One nut a joint, 500 a year, clamps a bearing on a hollow aluminium shaft with 2.3 kN and carries the magnetic ring that an angle sensor reads. Heights run from the bearing's inner ring (55 x 59.6), on which a 0.5 mm shim lies. The shaft is Ø55 up to 2.15, has an M54 x 0.75 thread from 3.75 to 7.55 and is Ø53 up to 11.85. The magnetic ring, 57 x 71 x 1, must lie from 4.15 to 5.15, above a fixed plate of bore 69 that ends at 1.0 and screw heads that start at radius 36.1; a board of bore 58 surrounds the nut from 6.45 to 8.05, and a lid closes the room at 12.25. The motor's stray field comes from below.

Steel is chosen because the disc under the magnetic ring then shields it from the motor's stray field. The clamping face, pilot and thread are turned in one chucking, so the nut sits square and true on the shaft.

The clamping face is Ø58 and stays on the bearing's inner ring. A Ø55.06 pilot centres the nut on the shaft, since a thread alone would not. The disc is Ø71 and 1.2 thick: it clears the screw heads by 0.6 and the plate by 1.95. A Ø56.94 neck centres the magnetic ring and passes through the board with 0.5 a side.

Four slots, 5 wide and 1.5 deep, in the top take a socket spanner from above. About 25 N m gives the 2.3 kN. Two M2 set screws above the thread bear on the Ø53 shaft and keep the nut's angle, and with it the encoder's zero.

The model, in CadQuery:

```python
"""Lock ring. It stands on its clamping face at z = 0, which lies 0.5 above the bearing's inner ring.

The levels named _Z count from a plane 7.75 above that inner ring.
"""

import cadquery as cq

LEAD_IN = 0.3
SEAM_EDGE = 0.15
M2 = 2
SET_SCREW_L = 2
FLOOR_Z = -8
NIP = 0.25  # the bearing stands this far above the floor of its housing, so that the fixed plate clamps it
RETAINER_Z = FLOOR_Z + NIP
ABUTMENT_D = 58
LOCK_THREAD = 54
LOCK_PITCH = 0.75
BOARD_T = 1.6
BOARD_Z = 0.3  # the board's top
LEDGE_Z = BOARD_Z - BOARD_T
SENSOR_T = 0.9
READ_GAP = 0.4
CODE_OD = 71
CODE_T = 1
CODE_Z = LEDGE_Z - SENSOR_T - READ_GAP - CODE_T
SHIM_T = 0.5
LOCK_Z, LOCK_THREAD_Z, LOCK_TOP_Z = RETAINER_Z + SHIM_T, 0.4, 3.6
CARRIER_T, CARRIER_PILOT_D, LOCK_PILOT_D, LOCK_PILOT_L = 1.2, 56.94, 55.06, 2.5
LOCK_CORE_D = LOCK_THREAD - LOCK_PITCH
SPANNER_SLOTS, SPANNER_W, SPANNER_DEPTH = 4, 5, 1.5
SET_SCREW_Z, SET_SCREW_ANGLES = 1.8, (135, 315)


def half_section(corners):
    """The section of a turned piece from its corners: (diameter, z)."""
    return cq.Workplane("XZ").polyline([(d / 2, z) for d, z in corners]).close()


top, thread, shelf = (z - LOCK_Z for z in (LOCK_TOP_Z, LOCK_THREAD_Z, CODE_Z))
section = half_section([
    (LOCK_PILOT_D, LEAD_IN), (LOCK_PILOT_D + 2 * LEAD_IN, 0),
    (ABUTMENT_D, 0), (ABUTMENT_D, shelf - CARRIER_T), (CODE_OD, shelf - CARRIER_T),
    (CODE_OD, shelf - SEAM_EDGE), (CODE_OD - 2 * SEAM_EDGE, shelf),
    (CARRIER_PILOT_D, shelf), (CARRIER_PILOT_D, top - LEAD_IN), (CARRIER_PILOT_D - 2 * LEAD_IN, top),
    (LOCK_CORE_D, top), (LOCK_CORE_D, thread), (LOCK_THREAD, thread),
    (LOCK_THREAD, LOCK_PILOT_L), (LOCK_PILOT_D, LOCK_PILOT_L)])
ring = section.revolve(360, (0, 0, 0), (0, 1, 0))

slots = (  # for a socket spanner
    cq.Workplane("XY", origin=(0, 0, top))
    .polarArray(LOCK_PILOT_D / 2, 0, 360, SPANNER_SLOTS)
    .rect(SPANNER_W, SPANNER_W)
    .extrude(-SPANNER_DEPTH)
)
ring = ring.cut(slots)

set_screw = (
    cq.Workplane("YZ", origin=(CARRIER_PILOT_D / 2, 0, SET_SCREW_Z - LOCK_Z))
    .circle(M2 / 2)
    .extrude(-SET_SCREW_L)
)
for angle in SET_SCREW_ANGLES:
    ring = ring.cut(set_screw.rotate((0, 0, 0), (0, 0, 1), angle))

result = ring
```
